Close the underside of a servo case. The cover protects a circuit board and traps the rubber seal of the lead.

Heights are from the outside of the base, positions from the centre, in mm. The case above starts at 4.2, measures 40.8 x 20 with 1.2 corners, and has a recess 0.6 deep, set in 0.5, round its rim except over the seal. The board is 36 x 17, less a notch at each corner, 2.4 along X and 3.3 along Y, that makes room for the screws; its underside is at 2.1, and solder joints hang down to 1.4. Four 2 mm screws with 3.8 heads pull the cover on at X ±18, Y ±7.6. The seal's neck sits in the end wall at X -20.4: 5.8 wide, underside at 1.8, made for a wall of about 1.1.

The board must not break its joints when the servo is dropped 1 m. Household dust must stay out. Screw heads may stand proud by 1.5. We need 200,000 a year.

A shallow tray in ABS does this, moulded in a plain two-part tool because nothing on it is undercut. Floor and walls are 1.1 mm, which leaves 0.3 mm under the lowest solder joints.

Against dust, a lip 0.6 mm high steps up into the case's recess with 0.1 mm of play. Its sides lean 10 degrees so that it finds its way in.

In a drop the board would bend towards the floor. Six short ribs along the long sides stop 0.2 mm below it: they do not touch in normal use, yet catch its edges before it sags far.

The corner posts run the full height, so the screws clamp solid plastic and not the floor. The heads sit in 4 mm seats 0.3 mm deep and stand about 1.4 mm proud. The notch for the seal is open at the top, so the seal drops in with the lead already soldered.

CAD program (CadQuery, mm):

```python
"""Bottom cover."""

import math
import cadquery as cq

LENGTH, WIDTH, CORNER = 40.8, 20, 1.2  # at the lower seam, where the case is widest
DRAFT = 0.5
LOWER_SEAM = 4.2
BASE_EDGE = 0.3
WALL = 1.1
LIP, SKIRT, LIP_PLAY = 0.6, 0.5, 0.1  # the lip's height, how far the case's recess is set in, and the play between them
LOWER_RIM = LOWER_SEAM + LIP
INSIDE_CORNER = 0.7
ROOT = 0.4
SCREW_X, SCREW_Y = 18, 7.6
SEAT_D, SEAT_DEPTH = 4, 0.3
POST_R = 2.05
CLEAR_HOLE = 2.4
OUTPUT_X = -10.2
BOARD_Z = WALL + 1
BOARD_RIBS_X = (OUTPUT_X, -1.5, 13.8)
RIB_REACH = 1.2
BOARD_PLAY = 0.2
LEAD_Z = 3
NECK_WIDTH = 5.8
NECK_THICK = 2 * (LOWER_SEAM - LEAD_Z)
SCREWS = [(sx * SCREW_X, sy * SCREW_Y) for sx in (-1, 1) for sy in (-1, 1)]


def lean(height):
    """How far a drafted wall moves in over this height."""
    return abs(height) * math.tan(math.radians(DRAFT))


def case_plan(z, inset=0.0):
    """The outline of the case at height z."""
    inset += lean(z - LOWER_SEAM)
    plan = cq.Sketch().rect(LENGTH - 2 * inset, WIDTH - 2 * inset).vertices().fillet(CORNER - inset)
    return cq.Workplane("XY", origin=(0, 0, z)).placeSketch(plan)


def room(mouth, floor):
    """The drafted room between the walls and the four screw posts."""
    inset = WALL + lean(mouth - LOWER_SEAM)
    length, width = LENGTH - 2 * inset, WIDTH - 2 * inset
    plan = (
        cq.Sketch()
        .rect(length, width)
        .push([(sx * (SCREW_X + POST_R), sy * (SCREW_Y + POST_R)) for sx in (-1, 1) for sy in (-1, 1)])
        .rect(4 * POST_R, 4 * POST_R, mode="s")
        .reset()
        .vertices("not (>X or <X or >Y or <Y)")
        .fillet(POST_R)
        .reset()
        .vertices(">X or <X or >Y or <Y")
        .fillet(INSIDE_CORNER)
        .reset()
    )
    return (
        cq.Workplane("XY", origin=(0, 0, mouth))
        .placeSketch(plan)
        .extrude(floor - mouth, taper=DRAFT)
        .faces("<Z")
        .edges()
        .fillet(ROOT)
    )


cover = case_plan(LOWER_SEAM).extrude(-LOWER_SEAM, taper=DRAFT).faces("<Z").edges().fillet(BASE_EDGE)
cover = cover.union(case_plan(LOWER_SEAM, SKIRT + LIP_PLAY).extrude(LIP, taper=10))
cover = cover.cut(room(LOWER_RIM, WALL))

# Ribs that catch the board in a knock
ribs = (
    cq.Workplane("XY", origin=(0, 0, WALL))
    .pushPoints([(x, side * (WIDTH / 2 - WALL - RIB_REACH / 4)) for x in BOARD_RIBS_X for side in (-1, 1)])
    .rect(WALL - 0.2, 1.5 * RIB_REACH)
    .extrude(BOARD_Z - BOARD_PLAY - WALL, taper=DRAFT)
)
cover = cover.union(ribs)

# Notch for the grommet's neck
notch = cq.Workplane("XY", origin=(-LENGTH / 2, 0, LEAD_Z - NECK_THICK / 2)).box(
    3 * WALL, NECK_WIDTH, LOWER_SEAM, centered=(True, True, False)
)
cover = cover.cut(notch)

r = CLEAR_HOLE / 2 - 0.1
screw_hole = (
    cq.Workplane("XZ")
    .polyline([(0, 0), (SEAT_D / 2, 0), (SEAT_D / 2, SEAT_DEPTH), (r, SEAT_DEPTH), (r + lean(LOWER_RIM), LOWER_RIM), (0, LOWER_RIM)])
    .close()
    .revolve(360, (0, 0), (0, 1))
)
for x, y in SCREWS:
    cover = cover.cut(screw_hole.translate((x, y, 0)))

result = cover
```
